Close the outboard side of a toy gear motor, and let the unit hang from an arm by this piece. Datum: output axis at x 0, y 0; z outboard.

The housing ends at z 46, 28 mm wide, from y -14.5 to 36.5, with 1.6 mm walls; its corners are cut off by 4 mm and rounded by 3 mm. Its screw bosses are at (10.5, 19.8), (-10.5, 8) and (9.3, -10.4), for 2 x 10 mm screws seated at z 48 with 1.7 mm heads. Gear pins of 1.5 mm at (-4.3, 16.9) and (4.3, 11.75) end at z 48.6; their gears' outer faces are at z 45.8 and 42.6. The motor's shaft, at (0, 26.5), ends at z 47.5.

The arm's face is at z 50.6. Its plug is 11.2 mm across, with six keys of 1.22 mm radius centred 5 mm out, spaced for 30 degree steps, and beads that catch at z 47.3. A bearing cup, 14.6 mm across and 3.8 mm high, fits behind, from z 43.5.

Loads: 0.06 N m of drive torque and a 25 N pull. Yearly need: 80,000.

The arm's plug decides the middle of this lid. A boss of about 17 mm diameter has a socket on the outside, with a lip from z 50.5 to 47.3 and twelve scallops, so the keys carry the 0.06 N m at any step. Behind the lip the bore opens to 14.6 mm for the bearing cup. The socket opens outwards and the cup's room inwards, so each mould half forms its own side and no slide is needed.

Two slim bosses steady the outer ends of the gear pins. They stop at z 46.0 and 42.8 and so leave 0.2 mm over each gear's outer face; with as much at its inner end, a gear has 0.4 mm of end play. Their holes are blind, with 1.3 mm of plastic over them, so a pin cannot work out.

Tongues that reach 1.5 mm into the housing locate the lid, with 0.1 mm to its walls. The screw heads are sunk by 2 mm, below the surface. The material is polycarbonate, for drops and for the socket's lip. The roof is 1.5 mm thick and its edge has a 2 mm chamfer.

The part in FreeCAD (millimetres):

```python
"""Motor lid."""

import math
import FreeCAD as App
import Part
from FreeCAD import Vector

DRAFT = 0.6
WALL = 1.5
PLAY = 0.1
LEAD = 0.3
TILE_EDGE = 65
TILE_THICK = 5
NOSE = TILE_THICK / 2
SQUARE_HALF = TILE_EDGE / 2 - NOSE
SIDE_STEP = 3
EYE_R, EYE_THICK = 8.3, 7
PEG_R = 5.6
PEG_BORE_R = 4.4
SCALLOPS, SCALLOP_R, SCALLOP_AT, MOUTH_R, MOUTH_AT, MOUTH_DRAFT = 12, 1.25, 5, 2.4, 4.45, 14
RAMP = 30
RAMP_HALF = 1.7
INDEX = 360 / SCALLOPS
SCALLOP_TURNS = tuple(k * INDEX for k in range(SCALLOPS))
LIP_R, LIP = PEG_R + PLAY, 3.2
CUP_R = 7.3
CUP_HEIGHT = EYE_THICK - LIP
PANEL_BOSS = 7.9
CASE_HALF, CASE_TOP, CASE_BOTTOM, CASE_CHAMFER, CASE_WALL = 14, 36.5, -14.5, 4, 1.6
CASE_SEAM = 46
LID_TOP = 50
LID_CHAMFER = 2
CASE_ROUND = 3
MOTOR_AT = 26.5
MODULE = 0.5
PINION_TEETH, WHEEL_TEETH, SMALL_TEETH, OUTPUT_TEETH = 12, 30, 10, 40  # 30 to 1
GEAR_FACE, GEAR_STEP, FIRST_GEAR_Z, FIRST_GEAR_X = 2.5, 3.2, 43.3, -4.3
GEAR_HUB_R = 1.8
GEAR_END_PLAY = 0.2
PIN_D = 1.5
PIN_TOP = 48.6
PIN_PLAY = 0.01
LID_SCREWS = ((10.5, 19.8), (-10.5, 8), (9.3, -10.4))
SCREW_D = 2
SCREW_HEAD_D = 3.8
LID_SCREW_SEAT = LID_TOP - 2
RHOMBUS_Y = SQUARE_HALF + SIDE_STEP
LONG_Y = RHOMBUS_Y + NOSE + PANEL_BOSS + PLAY
SHORT_Y = LONG_Y + EYE_THICK + PLAY
SOCKET_TOP = SHORT_Y - PLAY
Z_AXIS = Vector(0, 0, 1)


def tan(degrees):
    return math.tan(math.radians(degrees))


def meet(a, to_a, b, to_b):
    """The point at those distances from a and b, left of the line from a to b."""
    span = math.dist(a, b)
    along = (to_a**2 - to_b**2 + span**2) / (2 * span)
    off = math.sqrt(to_a**2 - along**2)
    ux, uy = (b[0] - a[0]) / span, (b[1] - a[1]) / span
    return (a[0] + along * ux - off * uy, a[1] + along * uy + off * ux)


def centres(*teeth):
    return MODULE * sum(teeth) / 2


FIRST_GEAR = (FIRST_GEAR_X, MOTOR_AT - math.sqrt(centres(PINION_TEETH, WHEEL_TEETH) ** 2 - FIRST_GEAR_X**2))
SECOND_GEAR = meet(FIRST_GEAR, centres(SMALL_TEETH, WHEEL_TEETH), (0, 0), centres(SMALL_TEETH, OUTPUT_TEETH))
SECOND_GEAR_Z = FIRST_GEAR_Z - GEAR_STEP
GEAR_PINS = ((FIRST_GEAR, FIRST_GEAR_Z), (SECOND_GEAR, SECOND_GEAR_Z))
BUSH_Z = SOCKET_TOP - EYE_THICK


def slab(width, length, at, start, end):
    """A block from one height to another; it narrows on the way by the draft."""
    wires = []
    for z, inset in ((start, 0), (end, abs(end - start) * tan(DRAFT))):
        x, y = width / 2 - inset, length / 2 - inset
        corners = [(-x, -y), (x, -y), (x, y), (-x, y), (-x, -y)]
        wires.append(Part.makePolygon([Vector(at[0] + u, at[1] + v, z) for u, v in corners]))
    return Part.makeLoft(wires, True, True)


def profile(points, z):
    """A closed outline at height z through (x, y, corner radius)."""
    corners = []
    for before, here, after in zip(points[-1:] + points[:-1], points, points[1:] + points[:1]):
        at, radius = Vector(here[0], here[1], z), here[2]
        back = (Vector(before[0], before[1], z) - at).normalize()
        on = (Vector(after[0], after[1], z) - at).normalize()
        half = back.getAngle(on) / 2
        reach = radius / math.tan(half)
        middle = (back + on).normalize() * (radius / math.sin(half) - radius)
        corners.append((at + back * reach, at + middle, at + on * reach))
    edges = []
    for a, b in zip(corners, corners[1:] + corners[:1]):
        edges += [Part.Arc(*a).toShape(), Part.LineSegment(a[-1], b[0]).toShape()]
    return Part.Wire(edges)


def raised(radius, place, start, end, draft=DRAFT):
    """A round post from one height to another; it narrows on the way by the draft."""
    height = abs(end - start)
    tip = radius - height * tan(draft)
    low, high = (radius, tip) if end > start else (tip, radius)
    return Part.makeCone(low, high, height, Vector(place[0], place[1], min(start, end)))


def socket_room(depth, turns):
    """Scallops at those turns round a bore that hangs from z = 0. Their mouths are funnels, which meet in a ridge between neighbours."""
    # the first scallop is on the -X side, so that the seams of its cones lie within the bore
    gable = Part.Face(Part.makePolygon([
        Vector(-CUP_R, -RAMP_HALF, 0),
        Vector(-CUP_R, RAMP_HALF, 0),
        Vector(-CUP_R, 0, -RAMP_HALF / tan(RAMP)),
        Vector(-CUP_R, -RAMP_HALF, 0),
    ])).extrude(Vector(CUP_R - PEG_BORE_R, 0, 0))
    scallop = raised(MOUTH_R, (-MOUTH_AT, 0), 0, -LIP, MOUTH_DRAFT).common(gable)
    scallop = scallop.fuse(raised(SCALLOP_R, (-SCALLOP_AT, 0), 0, -depth))
    bore = Part.makeCylinder(LIP_R, depth, Vector(0, 0, -depth))
    return bore.multiFuse([scallop.rotated(Vector(0, 0, 0), Z_AXIS, turn) for turn in turns])


def case_outline(z, inset=0, narrowing=0):
    """The unit's section at height z, drawn in evenly by the narrowing."""
    x, top, low = CASE_HALF - inset - narrowing, CASE_TOP - inset - narrowing, CASE_BOTTOM + inset + narrowing
    cut = CASE_CHAMFER - 0.6 * inset - (2 - math.sqrt(2)) * narrowing
    upper = [(x, top - cut), (x - cut, top), (cut - x, top), (-x, top - cut)]
    lower = [(-x, low + cut), (cut - x, low), (x - cut, low), (x, low + cut)]
    return profile([(*corner, CASE_ROUND - inset - narrowing) for corner in upper + lower], z)


roof = LID_TOP - WALL
room = Part.makeLoft([
    case_outline(CASE_SEAM, CASE_WALL),
    case_outline(roof, CASE_WALL, (roof - CASE_SEAM) * tan(14)),
], True, True)

lid = Part.Face(case_outline(CASE_SEAM)).extrude(Vector(0, 0, LID_TOP - CASE_SEAM))
lid = lid.makeChamfer(LID_CHAMFER, [e for e in lid.Edges if e.BoundBox.ZMin > LID_TOP - 0.01])
lid = lid.cut(room)

adds = [
    Part.makeCylinder(EYE_R, SOCKET_TOP - LID_TOP, Vector(0, 0, LID_TOP)),
    raised(EYE_R + 0.2, (0, 0), roof, BUSH_Z),
]
boss_height = roof + 0.2 - CASE_SEAM
boss_limit = Part.Face(case_outline(CASE_SEAM, 1)).extrude(Vector(0, 0, boss_height))
for x, y in LID_SCREWS:
    boss = Part.makeCylinder(SCREW_HEAD_D / 2 + 1.2, boss_height, Vector(x, y, CASE_SEAM))
    if x < 0:  # keeps the seam in the side wall
        boss = boss.rotated(Vector(x, y, 0), Z_AXIS, 180)
    adds.append(boss.common(boss_limit))
for place, z in GEAR_PINS:
    adds.append(raised(GEAR_HUB_R + 0.05, place, roof, z + GEAR_FACE + GEAR_END_PLAY))
for x, y in ((0, CASE_TOP - CASE_WALL - 0.75), (-3, CASE_BOTTOM + CASE_WALL + 0.75)):  # tongues that locate it
    adds.append(slab(12, 1.3, (x, y), roof, CASE_SEAM - 1.5))
for side in (-1, 1):
    adds.append(slab(1.3, 4, (side * (CASE_HALF - CASE_WALL - 0.75), MOTOR_AT + 3), roof, CASE_SEAM - 1.5))
lid = lid.multiFuse(adds).removeSplitter()

lid = lid.cut(socket_room(LIP, SCALLOP_TURNS).translated(Vector(0, 0, SOCKET_TOP)))
lid = lid.cut(raised(CUP_R + 0.02, (0, 0), BUSH_Z, BUSH_Z + CUP_HEIGHT))
for place, z in GEAR_PINS:
    pin_r = PIN_D / 2 + PIN_PLAY
    mouth = z + GEAR_FACE + GEAR_END_PLAY
    lid = lid.cut(Part.makeCylinder(pin_r, PIN_TOP + PLAY - z, Vector(place[0], place[1], z)))
    lid = lid.cut(raised(pin_r + LEAD, place, mouth, mouth + LEAD, 45))
for x, y in LID_SCREWS:
    lid = lid.cut(Part.makeCylinder(SCREW_D / 2 + 0.1, 10, Vector(x, y, LID_TOP - 10)))
    lid = lid.cut(Part.makeCylinder(SCREW_HEAD_D / 2 + 0.15, LID_TOP - LID_SCREW_SEAT, Vector(x, y, LID_SCREW_SEAT)))

result = lid.removeSplitter()
Part.show(result)
```
